Each end of a small air piston needs a soft stop, 10,000 pieces a year in all, so that 14 kg arriving at 100 mm/s under 10 bar never brings metal onto metal. Taking the piston's flat shoulder as zero, a central bead 18.4 mm across rises to 1.3 mm, with a neck 17.4 across and 0.8 wide beneath it; the opposite flat face must first touch at 2.4, inside a 25 mm bore. When the piston starts from rest, air at only 1.5 bar has to get past the stop to the middle and overcome a 15 N spring, anywhere from -20 to 80 °C.

The blow is ½ × 14 × 0.1² = 0.07 J, with 491 N of air and, pushing down, 137 N of weight behind it. I mould a ring of 95 Shore A polyurethane, 23 mm across and 2.4 high, so it stands 1.1 above the bead. At an estimated 2,500 N/mm it gives 0.6 mm. When hot it may use up the whole 1.1, which is to be tested.

A 0.7 lip, 17.4 inside, snaps under the bead, so no glue is needed. Above the lip the hole opens to 18.6 and clears the bead. The sides taper by 0.1 for the mould.

An unbroken face could seal. Air would then act only outside the ring, on about 83 mm², and 1.5 bar gives 12 N there, less than the spring. So six gaps, 2 mm wide and 0.8 deep, cross the face and let air into the middle.

The model, in build123d:

```python
"""Cushion. Lies on the piston at z = 0, with its pads up."""

from build123d import *

CUSHION_OD, CUSHION_ID, CUSHION_H = 23, 18.6, 2.4
CUSHION_LIP = 0.7
CUSHION_PADS, CUSHION_GAP, CUSHION_PAD_H = 6, 2, 0.8  # air passes between the pads
CUSHION_DRAFT = 0.1
NECK_D = 17.4


def section(*points, plane=Plane.XZ):
    """Half section of a round piece, from (diameter, place along the axis) points."""
    return plane * Face(Wire.make_polygon([(d / 2, z) for d, z in points]))


with BuildPart() as cushion:
    revolve(section((NECK_D, 0), (CUSHION_OD, 0), (CUSHION_OD - 2 * CUSHION_DRAFT, CUSHION_H), (CUSHION_ID + 2 * CUSHION_DRAFT, CUSHION_H),
                    (CUSHION_ID, CUSHION_LIP), (NECK_D, CUSHION_LIP)), Axis.Z)
    with BuildSketch(Plane.XY.offset(CUSHION_H)):
        with PolarLocations((CUSHION_OD + CUSHION_ID) / 4, CUSHION_PADS, start_angle=90):
            Rectangle(CUSHION_OD - CUSHION_ID, CUSHION_GAP)
    extrude(amount=-CUSHION_PAD_H, mode=Mode.SUBTRACT)

result = cushion.part
```
